Customers' work is bolted to the rotating plate of a CNC rotary indexer, which must offer 12 mm T-slots to DIN 650, a 55 H7 centre register, seats up to 140 mm across and a face that runs true within 0.015 mm. Measured back from that face, it sits on a spindle nose 99.98 mm in diameter with a 40 mm bore, whose end lies at 23 mm; a V-ring's lip rubs on its back at 32 mm, at about 142 mm diameter, inside a 149 mm recess in a fixed body whose front lies at 31 mm. It carries 65 kg centred up to 100 mm ahead of the face, passes 250 N m to the spindle, turns at up to 28 rpm in flood coolant and chips, and may reach 100 mm from the axis; 400 are needed a year.

C45 steel, turned: register, nose seat and V-ring track are cut in one chucking, so they share an axis. The slots are then milled, and the face is ground last with the plate resting on its nose seat, which makes the two parallel.

- **Outside:** 160 mm leaves a 158 mm flat inside the edge chamfer.
- **Slots:** four, open at the rim so that T-nuts slide in. Their 19 mm heads stop at 30.5 mm radius, leaving 3 mm of steel round the register. They are 20 mm deep; the 3 mm floor left over the nose rests on it.
- **Nose seat:** 100 mm. Its 0.02 mm of play lets the plate be trued before four M8 screws are tightened.
- **Torque:** holes for two 8 mm spring pins at 39 mm radius; 250 / (2 × 0.039) = 3.2 kN each.
- **Back:** a 148 mm land enters the body's recess by 1 mm, with 0.5 mm of gap all round.

The model, in build123d:

```python
"""Faceplate."""

from math import cos, radians, sin, tan
from typing import NamedTuple
from build123d import *

CLEAR = {3: 3.4, 4: 4.5, 5: 5.5, 6: 6.6, 8: 9}


class Holes(NamedTuple):
    """Like holes under a plane. Tapped ones are drawn at the major diameter."""

    plane: Plane
    places: list
    d: float
    depth: float  # of the full diameter, or of the thread
    pitch: float = 0
    through: bool = False
    seat: tuple = ()  # counterbore: diameter, depth
    reamed: bool = False
    flat: bool = False  # a blind hole with a flat floor

    @property
    def core(self):
        return round((self.d - self.pitch) * 4) / 4 if self.d > 13 else round(self.d - self.pitch + 0.001, 1)

    @property
    def drilled(self):
        return self.depth + (0 if self.through else 2 * self.pitch + self.reamed)

    def at(self, lift=0.0):
        return [self.plane.location * Pos(u, v, lift) for u, v in self.places]


def passing(plane, places, size, depth, seat=()):
    return Holes(plane, places, CLEAR[size], depth, through=True, seat=seat)


def pin_holes(plane, places, d, depth, through=True):
    """Drilled holes for coiled spring pins, which fill both holes without play and give where they are out of line."""
    return Holes(plane, places, d, depth, through=through)


def polar(r, angle):
    return r * cos(radians(angle)), r * sin(radians(angle))


def ring(d, count, start=0.0, centre=(0, 0)):
    return [(centre[0] + u, centre[1] + v) for u, v in (polar(d / 2, start + 360 * k / count) for k in range(count))]


def chamfered(profile):
    """The corners of a profile; a third number breaks its corner by so much."""
    points = []
    for k, (u, v, *edge) in enumerate(profile):
        if edge:
            sides = [Vector(p[0] - u, p[1] - v).normalized() * edge[0] for p in (profile[k - 1], profile[(k + 1) % len(profile)])]
            points += [(u + s.X, v + s.Y) for s in sides]
        else:
            points.append((u, v))
    return points


def half_section(profile, grooves=()):
    """The sketch of a turned piece; a groove is (face radius, root radius, z, width)."""
    with BuildSketch(Plane.XZ) as sketch:
        Polygon(*chamfered(profile), align=None)
        for face, root, z, width in grooves:
            with Locations(((face + root) / 2, z + width / 2)):
                Rectangle(abs(face - root), width, mode=Mode.SUBTRACT)
    return sketch.sketch


def drill(*sets):
    """Sinks holes into the piece that is being built."""
    for h in sets:
        r, core = h.d / 2, h.core / 2 if h.pitch else h.d / 2 - 0.05 * h.reamed
        mouth = [(h.seat[0] / 2, 0), (h.seat[0] / 2, -h.seat[1]), (r, -h.seat[1])] if h.seat else [(r, 0)]
        floor = [(0, -h.depth)] if h.through or h.flat else [(core, -h.depth), (core, -h.drilled), (0, -h.drilled - core * tan(radians(20)))]
        with BuildPart(mode=Mode.PRIVATE) as tool:
            revolve(half_section(list(dict.fromkeys([(0, 0), *mouth, (r, -h.depth), *floor]))), Axis.Z)
        with Locations(*h.at()):
            add(tool.part, mode=Mode.SUBTRACT)


def top(z):
    return Plane.XY.offset(z)


def under(z):
    return Plane((0, 0, z), (1, 0, 0), (0, 0, -1))


PLATE_R = 80
PLATE_T = 29
PLATE_BORE_R = 27.5
NOSE_R = 50
NOSE_AT = 23
SLOT_W, SLOT_HEAD_W, SLOT_HEAD_H, SLOT_FLOOR, SLOT_END = 12, 19, 8, 20, 40  # T-slot 12, DIN 650
SLOT_ANGLES = (45, 135, 225, 315)
LAND_R = 74
LAND_AT = 32
PLATE_PIN = 8
FACEPLATE = [(PLATE_BORE_R, 0, 1), (PLATE_R, 0, 1), (PLATE_R, PLATE_T, 1.5), (LAND_R, PLATE_T), (LAND_R, LAND_AT, 0.3), (NOSE_R, LAND_AT, 0.5), (NOSE_R, NOSE_AT), (PLATE_BORE_R, NOSE_AT, 0.5)]
PLATE_HOLES = passing(under(0), ring(78, 4), 8, NOSE_AT, (14, 9))
PLATE_PINS = pin_holes(under(0), ring(78, 2, 20), PLATE_PIN, NOSE_AT)
PLATE_MARKS = Holes(under(0), ring(141, 4, 68), 7, 0.5, flat=True)

with BuildPart() as part:
    revolve(half_section(FACEPLATE), Axis.Z)
    for width, z in ((SLOT_W, 0), (SLOT_HEAD_W, SLOT_FLOOR - SLOT_HEAD_H)):
        with BuildSketch(top(z)):
            with PolarLocations(PLATE_R, len(SLOT_ANGLES), SLOT_ANGLES[0]):
                SlotCenterToCenter(2 * (PLATE_R - SLOT_END), width)
        extrude(amount=SLOT_FLOOR - z, mode=Mode.SUBTRACT)
    drill(PLATE_HOLES, PLATE_PINS, PLATE_MARKS)

result = part.part
```
